Behind the front cover of a self-driving floor scrubber, two depth cameras look out through openings that must be closed against splashes while passing infrared light. Each opening is 124 by 80 mm with 14 mm corner radii, and the two sit one above the other with their middles 100 mm apart; the back of the thin plastic cover is flat there over a width of 153 mm. A cleaner's hand may press on a window with 100 N. Every machine has two, so 800 are wanted yearly.

A pane bonded to the back of the cover needs no frame or screws, and the cover's edge hides the joint. I take 3 mm acrylic that passes infrared, laser cut to a plain outline.

It overlaps the opening by 8 mm all round, so it measures 140 by 96 mm. That stays on the 153 mm flat, and with the openings 100 mm apart it leaves 4 mm between the two panes. The corner radius of 20 mm keeps the overlap at 8 mm or more round the bends.

The overlap gives about 3,300 mm² for adhesive film, which also seals. A push of 100 N from outside pulls on the bond with only 0.03 MPa on average. Both openings are alike, so one piece serves both.

CAD program (build123d, mm):

```python
"""Front window."""

from build123d import *

PANE = 3
COVER_WINDOW = (124, 80)


def rounded(corners, radius=0):
    """A polygon; a corner's third number is its radius."""
    with BuildSketch() as sketch:
        with BuildLine():
            Polyline(*[c[:2] for c in corners], close=True)
        make_face()
        for c in corners:
            if r := (c[2] if len(c) > 2 else radius):
                fillet(sketch.vertices().sort_by_distance((*c[:2], 0))[0], r)
    return sketch.sketch


def both(half):
    """The corners of an outline that is symmetric in x, from its right half."""
    return [*half, *[(-c[0], *c[1:]) for c in reversed(half)]]


def prism(plane, outline, start, end, mode=Mode.ADD):
    """Extrudes an outline between two offsets from a plane."""
    with BuildSketch(plane.offset(start)) as sketch:
        add(outline)
    extrude(sketch.sketch, end - start, dir=plane.z_dir, mode=mode)


def oblong(size, radius, y=0):
    return rounded(both([(size[0] / 2, y - size[1] / 2), (size[0] / 2, y + size[1] / 2)]), radius)


with BuildPart() as part:
    prism(Plane.XY, oblong((COVER_WINDOW[0] + 16, COVER_WINDOW[1] + 16), 20), -PANE, 0)

result = part.part
```
